- Metal cap that a wet hand presses on a soap pump. It hides the plastic core of the head and has to match brushed taps.
- Datum: the core's flat top; sizes run downwards.
- Core: 21.4 mm across, top edge rounded to 3.1 mm, lower edge at 18.2 mm.
- Spout: tube of 4.5 mm, pushed in from one side through this part into the core, axis at 5.8 mm. It runs straight for 14 mm outside this part, then bends down by 20°.
- With the pump pressed, the collar's top comes up to 21.2 mm. The two must not touch.
- A push of 100 N anywhere on top, and a pull of 50 N.
- No sharp edge where the hand rests; soap and water every day.
- Yearly need: 100,000.

The core takes the push, so this part can be a thin skin: 0.4 mm stainless 304, drawn in two steps, trimmed, pierced, deburred and brushed. It lies flat on the core's top and passes the 100 N straight on.

Inside it is 21.2 mm, 0.2 mm tight on the core. The spout goes through its side into the core, so it also pins the cap against turning and pulling off.

The outside is 22 mm across with a 3.5 mm edge radius, which is comfortable under a hand and follows the core's 3.1 mm corner at one thickness. The cap is 20.5 mm tall. It covers the core's lower edge by 1.9 mm and still stops 1.1 mm above the collar when pressed.

Trimming leaves the lower rim with square corners and a burr. At rest it stands 12.1 mm above the collar, so fingers that pull the head up can hook under it, and as trimmed it would be a sharp 0.4 mm edge. Deburring therefore takes off the burr and rounds both corners of the rim to 0.1 mm, which leaves a flat of 0.2 mm between them.

The side hole is 5.0 mm, pierced after drawing so that it stays round. It leaves 0.25 mm round the spout, and that gap stays open to splashes.

CAD program (CadQuery, mm):

```python
"""Head shell.

Origin at the centre of the open lower edge, Z up; the core's flat top lies at Z = 20.1.
HEIGHT, HEAD_Z and SPOUT_Z are heights above the counter, with the pump at rest;
SPOUT_DROP runs down from the cap's own top.
"""

import cadquery as cq

HEIGHT = 203
HEAD_D, HEAD_H, HEAD_R = 22, 20.5, 3.5
SPOUT_HOLE = 5
SPOUT_DROP = 6.2
SHELL = 0.4
RIM_R = 0.1  # both corners of the lower rim, rounded in deburring
HEAD_Z = HEIGHT - HEAD_H
SPOUT_Z = HEIGHT - SPOUT_DROP

spout_hole = (
    cq.Workplane("YZ", origin=(0, 0, SPOUT_Z - HEAD_Z))
    .circle(SPOUT_HOLE / 2)
    .extrude(HEAD_D)
)

result = (
    cq.Workplane("XY")
    .circle(HEAD_D / 2)
    .extrude(HEAD_H)
    .faces(">Z")
    .edges()
    .fillet(HEAD_R)
    .faces("<Z")
    .shell(-SHELL)
    .faces("<Z")
    .edges()
    .fillet(RIM_R)
    .cut(spout_hole)
)
```
